Every motor has to carry its ratings for life, readable from the side, in a place where coolant splashes and the housing gets hot. The side of the housing is 157 mm long and has no flat surface, only six fins along its length with their tips in one plane. Measured from the middle of the side, they stand at 15, 25 and 35 mm to each hand and are 2.6, 3.6 and 2.8 mm thick. The fins are 7 mm high at the 25 mm position. Text and a type table need about 70 x 45 mm. Please propose the plate and how it is held; 1,000 a year.

Glue would have only narrow fin tips to hold on, and heat and coolant would work at it. So the plate is pinned. The fins at 25 mm are the thickest: a 2 mm grooved pin leaves 0.8 mm of metal on each side there, against 0.3 or 0.4 mm in the others. That sets the holes 50 mm apart across the plate. Along it they are 72 mm apart, outside the text.

The plate is then 79 x 56 mm, which leaves 3 mm or more from hole centre to edge and rests on four fins. Holes of 2.3 mm let the pins find their places.

I use 0.5 mm 5052 aluminium, which resists coolant and lies flat over the gaps between fins. It is laser cut, with 1 mm corner radii so that they don't catch a hand or a rag.

CAD program (build123d, mm):

```python
"""Rating plate."""

from build123d import *

FINS = ((15, 2.6), (25, 3.6), (35, 2.8))  # distance from the middle of a side, thickness
LABEL_L = 79
LABEL_W = 56
LABEL_T = 0.5
LABEL_CORNER = 1
LABEL_HOLE = 2.3
PIN_PITCH = (72, 2 * FINS[1][0])

with BuildPart() as plate:
    with BuildSketch():
        RectangleRounded(LABEL_L, LABEL_W, LABEL_CORNER)
        with GridLocations(*PIN_PITCH, 2, 2):
            Circle(LABEL_HOLE / 2, mode=Mode.SUBTRACT)
    extrude(amount=LABEL_T)

result = plate.part
```
